A winch drum on a robot's mast has a sheet guard that is open on the gearbox side. Close that side so that no finger reaches the rope. The drum's end flange turns in this opening; it is 100 mm across and 10 mm thick. Its axis is 60 mm out from the winch plate and 172 mm below the guard's top. The guard reaches 120 mm out from the plate and is 238 mm high. The plate has two M5 threads, 28 and 78 mm below the top and 15 mm to the gearbox side. The gearbox fills the space beside the plate from 112 mm down. No load but a knock. Damp and dusty; 200 a year.

Rather than cover the flange, I let it fill the hole. The wall has a 104 mm opening round the 100 mm flange, a 2 mm gap all round, so the turning flange itself closes the side and the wall takes no room beyond it.

The wall is laser cut from 1.9 mm DC01 and folded once. It covers the guard's full 120 × 238 mm. The opening leaves strips of about 8 mm at front and back, enough for a part that carries nothing. The foot is 24 mm wide with two 5.5 mm holes. It is only 100 mm high, which ends it 12 mm above the gearbox. Below it the edge just stands 0.5 mm off the winch plate, and a 6 mm relief lets the fold end cleanly. Powder coat protects the steel.

The model, in CadQuery:

```python
"""Guard wall. It hangs from the origin, its outer corner on the winch plate; only its upper part has a foot, to clear the reducer."""

import cadquery as cq

SHEET = 1.9
DECK_T = 9.53
BEND_R = 2  # inside radius of every fold
CLEAR = {3: 3.4, 4: 4.5, 5: 5.5, 6: 6.6, 8: 9, 10: 11}
MAST_Y = 620
MAST_W = 218
REDUCER_FOOT = 60
WINCH = (-58, MAST_Y - DECK_T - REDUCER_FOOT, 856)  # the middle of the reducer's output
DRUM_FLANGE_D = 100
GUARD_W, GUARD_TOP = 121, 1028
GUARD_Y = 490
GUARD_H = 238
GUARD_RELIEF = 6
WALL_AT = (MAST_W / 2 + SHEET - GUARD_W, MAST_Y - DECK_T, GUARD_TOP)  # a wall round the drum's thick flange closes the guard's left side
WALL_L, WALL_FOOT_W, WALL_FOOT_H, WALL_HOLE_D, WALL_GAP = WALL_AT[1] - GUARD_Y, 24, 100, DRUM_FLANGE_D + 4, 0.5
WALL_SCREWS = [(WALL_AT[0] - 15, z) for z in (950, 1000)]

OUTER_R = BEND_R + SHEET
STEP_Z = -WALL_FOOT_H - GUARD_RELIEF

# the foot and its fold
foot = (
    cq.Workplane("XY")
    .moveTo(-WALL_FOOT_W, 0)
    .lineTo(-OUTER_R, 0)
    .tangentArcPoint((0, -OUTER_R), relative=False)
    .lineTo(0, -WALL_L)
    .lineTo(-SHEET, -WALL_L)
    .lineTo(-SHEET, -OUTER_R)
    .tangentArcPoint((-OUTER_R, -SHEET), relative=False)
    .lineTo(-WALL_FOOT_W, -SHEET)
    .close()
    .extrude(-WALL_FOOT_H)
)

# the wall itself, open round the drum's flange
plate = (
    cq.Workplane("YZ")
    .polyline([
        (-WALL_L, 0),
        (-GUARD_RELIEF, 0),
        (-GUARD_RELIEF, STEP_Z),
        (-WALL_GAP, STEP_Z),
        (-WALL_GAP, -GUARD_H),
        (-WALL_L, -GUARD_H),
    ])
    .close()
    .moveTo(WINCH[1] - WALL_AT[1], WINCH[2] - GUARD_TOP)
    .circle(WALL_HOLE_D / 2)
    .extrude(-SHEET)
)

screw_holes = (
    cq.Workplane("XZ")
    .pushPoints([(x - WALL_AT[0], z - GUARD_TOP) for x, z in WALL_SCREWS])
    .circle(CLEAR[5] / 2)
    .extrude(2 * SHEET)
)

result = foot.union(plate).cut(screw_holes)
```
